Between the two rotor heads of a small flying toy, a thin steel shaft would be left bare. This part covers it and turns with it.

- Shaft: 1.2 mm, smooth, spring-hard; it must not be machined for this part.
- Below: the lower rotor's hub, 3.5 mm across, turns the opposite way at up to 3,500 rpm. Its top face is the datum.
- Above: the upper hub's foot, 15.2 mm up. It is slipped on by hand afterwards and pushes this part down to its place.
- Stack-up: these heights can close in by 0.45 mm in all, and the part must never touch the lower hub.
- Mass matters, as everything here flies. 300,000 a year.

The cover carries no load, so it can be a light polypropylene moulding that holds itself by friction. It is 14.5 mm long, which leaves 0.7 mm above the lower hub. The worst stack-up takes 0.45 mm of that, and the moulding's own length varies by about 0.1 mm, so 0.7 - 0.45 - 0.1 = 0.15 mm is left. A sleeve of 14.7 mm would start with only 0.5 mm, and at the worst would overlap the lower hub by 0.05 mm.

Gripping along the whole length would make it hard to push on by hand. The bore is therefore tight, at 1.14 mm, over only 0.6 mm near the middle. On both sides of that a short slope opens it to 1.24 mm, clear of the shaft. From there it widens gently towards both ends, which is the draft for two core pins that meet inside. A lead-in at the foot finds the shaft's end.

Only this grip keeps the sleeve off the lower hub, and the bore varies by about 0.03 mm in moulding. A bore of 1.18 mm, only 0.02 mm under the shaft, would be loose at its widest, 1.21 mm, and the sleeve would drop. At 1.14 mm the widest is 1.17 mm, which still grips by 0.03 mm. The slopes are there because the draft alone widens the bore by only 0.02 mm in each millimetre, so it would go on gripping for nearly 3 mm each way. They are 0.2 mm long, as a square step could catch on the shaft's end. The push is no harder than with 1.18 mm over a length of 1.6 mm: grip times length is 0.06 x 0.6 = 0.036 and about 0.007 more on the slopes, against 0.02 x 1.6 = 0.032 and about 0.02 more where that bore would taper off.

Outside it is 2.9 mm across at its ends. A low ridge of 3.25 mm runs round it at 7.6 mm, over the tight length. The mould parts on this ridge and the gate sits there, so neither leaves a mark on the plain surface.

The model, in build123d:

```python
"""Mast sleeve. It grips the shaft only within its ridge, so that the upper hub pushes it home with a finger's force. z = 0 is its foot, 0.7 above the lower hub's top face."""

import math
from build123d import *

DRAFT = 0.6  # degrees, on the bore and the outside
GRIP, GRIP_LONG = 0.06, 0.6  # the tight bore: how far it is under the shaft, more than moulding varies, and its length
FREE = 0.04  # by which the bore beside it clears the shaft, before the draft begins
LEAD_IN = 0.2
SHAFT_D = 1.2
SLEEVE_D, SLEEVE_LONG, SLEEVE_RIDGE_D, SLEEVE_RIDGE_AT, SLEEVE_RIDGE_LONG = 2.9, 14.5, 3.25, 7.6, 1.6  # it ends 0.7 above the lower hub


def sin(angle):
    return math.sin(math.radians(angle))


r, grip_r, free_r = SLEEVE_D / 2, (SHAFT_D - GRIP) / 2, (SHAFT_D + FREE) / 2
low, high = (SLEEVE_RIDGE_AT + side * SLEEVE_RIDGE_LONG / 2 for side in (-1, 1))
grip_low, grip_high = (SLEEVE_RIDGE_AT + side * GRIP_LONG / 2 for side in (-1, 1))
flare = low * sin(DRAFT)
with BuildPart() as sleeve:
    with BuildSketch(Plane.XZ):
        outside = [(r, 0), (r + flare, low), (SLEEVE_RIDGE_D / 2, SLEEVE_RIDGE_AT), (r + flare, high), (r, SLEEVE_LONG - LEAD_IN), (r - LEAD_IN, SLEEVE_LONG)]
        tight = [(free_r, grip_high + LEAD_IN), (grip_r, grip_high), (grip_r, grip_low), (free_r, grip_low - LEAD_IN)]  # with its slopes
        bore = [(free_r + flare, SLEEVE_LONG), *tight, (free_r + flare, LEAD_IN), (free_r + LEAD_IN, 0)]
        Polygon(*outside, *bore, align=None)
    revolve(axis=Axis.Z)

result = sleeve.part
```
